Please close the top of the electronics box on a small combat robot. Datum: x rearward from the box's front, y from its middle, z from the rim you sit on; mm.

The gap for you is 35.5 long, between a wall 3.0 high in front and a bumper 2.4 high behind. The box is 57 wide. Its room is open from x 0 to 33.5, y ±14. The sides are solid: you may drill 12 deep within 10 of either end outboard of |y| 22, and 3 deep elsewhere behind x 26.

Two motor saddles rise 1.2 above the rim, x 9.95 to 25.55, |y| 14 to 26.3. Wires in the room rise 1.3, from x 2.5 to 21.5. A switch knob at (28.9, 0), 3.5 square, slides 1.2 either way in y and ends 0.4 below the rim. A 3 mm lamp at (24.9, −2.5) rises 0.8. Both must be reached or seen from above, so the lid must not go on backwards. A thumb presses with 50 N. Two a year.

A flat PETG plate, 3 thick, comes level with the wall in front. I print it solid with its face down, so that everything on the underside builds upward without support. It is 35.1 long, which leaves 0.2 at each end.

A pocket 1.4 deep clears saddles and wires and leaves 1.6 of plate. Under a thumb the plate can come to rest on the saddles after 0.2.

The window is 6.8 x 9.6, centred at x 27.2, so it shows both knob and lamp; a pen moves the knob.

A lip 27.6 long drops into the 28 wide room and centres the lid. A 3 mm peg under one corner, at (30.5, 17.5), needs its own hole in the box's side. Turned round, the lid won't seat.

Four corner holes on 24 x 48.5 are 2.4 across, so 3 mm screws cut their thread in the lid as well as in the wall. The lid is held even where the heads stand proud.

The part in CadQuery (millimetres):

```python
"""Lid."""

import cadquery as cq

FIT = 0.2  # play a side between printed pieces
LEAD_IN = 0.4
BOX_L, BOX_W = 35.5, 57
WALL = 2
LID_T = 3
LID_POCKET = 1.4  # room for the motors' saddles, the lamp and the wires
LIP_T, LIP_H = 1.2, 1.4  # locates the lid between the side walls
PEG_AT, PEG_D, PEG_H = (30.5, 17.5), 3, 2.4  # under one corner, so that the lid seats only with its window over the switch
WINDOW_X, WINDOW_L, WINDOW_W = 27.2, 6.8, 9.6
LID_SCREW_DX, LID_SCREW_DY = 24, 48.5
LID_SCREW_D = 3
LID_PILOT = 2.4  # in lid and wall alike: the heads stand proud, so the thread holds the lid
ROOM_L, ROOM_W = BOX_L - WALL, 28  # between solid sides, which take the motors and the screws
LID_SCREWS = [(BOX_L / 2 + i * LID_SCREW_DX / 2, j * LID_SCREW_DY / 2) for i in (-1, 1) for j in (-1, 1)]
AXLE_X = BOX_L / 2
SADDLE_SPAN = 15.6

lid = cq.Workplane("XY").center(BOX_L / 2, 0).rect(BOX_L - 2 * FIT, BOX_W).extrude(LID_T)

# Pocket over saddles, wires and lamp; a collar stays beside and behind the window
room = cq.Workplane("XY").center(WALL + AXLE_X / 2, 0).rect(AXLE_X, ROOM_W).extrude(LID_POCKET)
collar = (
    cq.Workplane("XY")
    .pushPoints([(WINDOW_X, j * (WINDOW_W + LIP_T) / 2) for j in (-1, 1)])
    .rect(WINDOW_L, LIP_T)
    .extrude(LID_POCKET)
)
pocket = (
    cq.Workplane("XY")
    .center(AXLE_X, 0)
    .rect(SADDLE_SPAN + 4 * FIT, BOX_W - 2 * WALL)
    .extrude(LID_POCKET)
    .union(room)
    .cut(collar)
)

lip = (
    cq.Workplane("XY")
    .center(ROOM_L - FIT - LIP_T / 2, 0)
    .rect(LIP_T, ROOM_W - 2 * FIT)
    .extrude(-LIP_H)
    .faces("<Z")
    .edges("|X")
    .chamfer(2 * LEAD_IN)
)
peg = (
    cq.Workplane("XY")
    .center(*PEG_AT)
    .circle(PEG_D / 2)
    .extrude(-PEG_H)
    .faces("<Z")
    .edges()
    .chamfer(LEAD_IN)
)
window = cq.Workplane("XY").center(WINDOW_X, 0).rect(WINDOW_L, WINDOW_W).extrude(LID_T)

lid = lid.cut(pocket).union(lip).union(peg).cut(window)

result = (
    lid.copyWorkplane(cq.Workplane("XY", origin=(0, 0, LID_T)))
    .pushPoints(LID_SCREWS)
    .cskHole(LID_PILOT, LID_SCREW_D, 90, LID_T)
)
```
